This is the pivot of a small pair of dividers. Two flat steel legs, each 2.00 mm thick, lie in one plane and rock on it from opposite sides. Each bears on it with a shallow seat, an arc of 4.0 mm diameter, and a spring squeezes the pair together with 21 N when open and 63 N when shut. Each leg swings through 32°. It keeps to its own side of the axis: its inner edge passes 0.8 mm from the axis and, 0.8 mm beyond it as seen from the point, turns outwards by 33°.

Nothing else holds the legs closely in their plane. The scribing points are 100 mm from the pivot's axis, and neither should wander sideways by more than about 0.4 mm. The legs must still rock freely, because the spring has little force to spare.

The spring's ends lie against both faces of the legs and come within 4.2 mm of the axis, so stay inside that radius. The tool is used indoors, lightly oiled, for 50,000 strokes. We need 20,000 a year.

Two seats rocking under load for 50,000 strokes call for a hard surface, so the spool is C45, turned from bar, hardened to about 52 HRC and blackened.

The groove decides the accuracy. It is ground after hardening to 2.02 mm wide, with a waist of 3.9 mm for the 4.0 mm seats. Each leg covers only its own side of the 7.8 mm heads, so they hold it over a length of 6.4 mm at most. The 0.02 mm of play then lets a point wander 0.02 × 100/6.4 = 0.31 mm to either side, within the 0.4 mm asked for. A 2.03 mm groove would let it wander 0.03 × 100/6.4 = 0.47 mm, 0.07 mm over the limit. Smaller heads would let it wander further, and the spring's ends limit them to 8.4 mm. A groove with no play would drag on the legs.

Each head has a 0.8 mm rim and then a 1.3 mm high cone. The cones end in 0.6 mm flats, where the piece is parted from the bar. The whole spool is 6.2 mm long.

The part in CadQuery (millimetres):

```python
"""Spool."""

import cadquery as cq

LEG_T = 2  # as ground
SEAT_D = 4
SPOOL_D = 7.8
SPOOL_TIP = 0.6  # a flat on each cone, for parting off
SPOOL_RIM, SPOOL_CONE = 0.8, 1.3  # heights of each head
WAIST_D, WAIST_W = SEAT_D - 0.1, LEG_T + 0.02  # ground

inner, rim = WAIST_W / 2, WAIST_W / 2 + SPOOL_RIM
tip = rim + SPOOL_CONE
spool = (
    cq.Workplane("XZ")
    .polyline([
        (0, -tip), (SPOOL_TIP / 2, -tip), (SPOOL_D / 2, -rim), (SPOOL_D / 2, -inner), (WAIST_D / 2, -inner),
        (WAIST_D / 2, inner), (SPOOL_D / 2, inner), (SPOOL_D / 2, rim), (SPOOL_TIP / 2, tip), (0, tip),
    ])
    .close()
    .revolve(360, (0, 0, 0), (0, 1, 0))
)

result = spool
```
